All leads of a palletizing robot enter through a plate that closes the box at the back of its base. It is yours; 200 a year, dusty halls.

Datum: plate centre, seen from outside, x right, y up. The box's opening is 310 × 98, centred, in a flat face reaching 190 to each side, 75 up and 79 down. M6 threads wait at x ±56 and ±168, y ±60, under a rubber gasket.

It carries:
- two sockets at (−130, 5) and (−78, 5), bodies 35 × 65, each on four M4 screws at ±16, ±41.5
- an M16 air union at (−32, 25)
- four 16 mm buttons at x 16, y ±12 and ±36
- an M6 earth stud at (−42, −25)
- a circuit board on four pressed-in standoffs, shank 4.2, at (92 ± 55, ±35)
- inside, a welded steel shelf for the cable clamp.

People push plugs in by hand.

A flat plate with many openings and no bends suits the laser. Mild steel S235 takes the shelf's weld, the pressed standoffs and a sound earth connection; aluminium would make the steel shelf a bolted joint.

The outline is 360 × 140 with 6 mm corners. It laps the opening by 25 mm at the ends and 21 mm above and below, which gives the gasket a full border with the screws in it.

Thickness is 4 mm. The sockets' M4 screws thread straight into the plate, and 4 mm gives them 5.7 turns at 0.7 pitch, so no nuts are needed behind. It also keeps the edge stiff over the 112 mm between screws.

The socket openings are cut to 36 × 66 with 3 mm corners. Union and buttons get 16.2 mm holes, and the box screws 6.6 mm. Both outer edges have a 0.5 mm chamfer, since hands meet them when the plate is drawn out.

The model, in build123d:

```python
"""Connector plate."""

import math
from build123d import *

EDGE = 0.5
CLEAR = {3: 3.4, 4: 4.5, 6: 6.6, 8: 9, 10: 11, 12: 13.5, 16: 17.5}


def step(point, length, angle):
    """The place at that distance and angle from a point."""
    return point[0] + length * math.cos(math.radians(angle)), point[1] + length * math.sin(math.radians(angle))


def all_corners(*points):
    return [(sx * x, sy * y) for x, y in points for sx in (-1, 1) for sy in (-1, 1)]


def plus(a, b):
    return a[0] + b[0], a[1] + b[1]


ROUND = "round"  # marks a corner of an outline that is a circle about its point
COVER_W = 360
COVER_H = 140
COVER_T = 4
COVER_SCREWS = [(x, y) for x in (-168, -56, 56, 168) for y in (-60, 60)]
INLET_AT = [(-130, 5), (-78, 5)]
INLET_CUT = (36, 66)
INLET_SCREWS = all_corners((16, 41.5))
AIR_INLET = (-32, 25)
EARTH_STUD = (-42, -25)
BUTTON_AT = [(16, y) for y in (-36, -12, 12, 36)]
PANEL_HOLE_D = 16.2
BOARD_X = 92
STANDOFF_D = 4.2
BOARD_HOLES = all_corners((55, 35))


def common_tangent(a, b):
    """Where a line leaves circle a and meets circle b; a radius is positive where the outline turns left."""
    reach, way = math.dist(a[:2], b[:2]), math.atan2(b[1] - a[1], b[0] - a[0])
    way -= math.asin((b[2] - a[2]) / reach)
    return [(c[0] + c[2] * math.sin(way), c[1] - c[2] * math.cos(way)) for c in (a, b)], way


def arcs_of(corners, inset=0):
    """Centre and radius of each arc of an outline. Corners run anticlockwise: (x, y, fillet), or (x, y, radius, ROUND)."""
    posts = [(c[0], c[1], c[2] if ROUND in c else 0) for c in corners]
    ways = [common_tangent(a, b)[1] for a, b in zip(posts, posts[1:] + posts[:1])]
    arcs = []
    for k, corner in enumerate(corners):
        x, y, r = corner[:3]
        if ROUND not in corner:
            turn = (ways[k] - ways[k - 1] + math.pi) % math.tau - math.pi
            r = math.copysign(max(r, inset + 2) if turn > 0 else r, turn)
            x, y = step((x, y), r / math.cos(turn / 2), math.degrees(ways[k - 1] + turn / 2) + 90)
        arcs.append((x, y, r - inset))
    return arcs


def path_of(corners, inset=0):
    """For each arc of an outline: its start, middle, end, centre and radius. Straight lines join them."""
    arcs = arcs_of(corners, inset)
    lines = [common_tangent(a, b) for a, b in zip(arcs, arcs[1:] + arcs[:1])]
    path = []
    for k, (x, y, r) in enumerate(arcs):
        (_, start), before = lines[k - 1]
        (end, _), after = lines[k]
        turn = (after - before) % math.tau if r > 0 else -((before - after) % math.tau)
        path.append((start, step((x, y), r, math.degrees(before + turn / 2) - 90), end, (x, y), r))
    return path


def outline(corners, inset=0):
    """A sketch of straight lines and tangent arcs."""
    path = path_of(corners, inset)
    with BuildSketch() as sketch:
        with BuildLine():
            for arc, following in zip(path, path[1:] + path[:1]):
                ThreePointArc(*arc[:3])
                Line(arc[2], following[0])
        make_face()
    return sketch.face()


def oblong(x0, x1, y0, y1, r):
    return [(x0, y0, r), (x1, y0, r), (x1, y1, r), (x0, y1, r)]


COVER_OUTLINE = oblong(-COVER_W / 2, COVER_W / 2, -COVER_H / 2, COVER_H / 2, 6)
INLET_HOLES = [plus(middle, at) for middle in INLET_AT for at in INLET_SCREWS]
STANDOFF_HOLES = [plus((BOARD_X, 0), at) for at in BOARD_HOLES]

with BuildPart() as plate:
    with BuildSketch():
        add(outline(COVER_OUTLINE))
        with Locations(*INLET_AT):
            RectangleRounded(*INLET_CUT, 3, mode=Mode.SUBTRACT)
        for d, places in ((CLEAR[6], COVER_SCREWS), (4, INLET_HOLES), (STANDOFF_D, STANDOFF_HOLES), (PANEL_HOLE_D, [AIR_INLET, *BUTTON_AT]), (6, [EARTH_STUD])):
            with Locations(*places):
                Circle(d / 2, mode=Mode.SUBTRACT)
    extrude(amount=COVER_T)
    chamfer([edge for face in plate.faces().filter_by(Axis.Z) for edge in face.outer_wire().edges()], EDGE)

result = plate.part
```
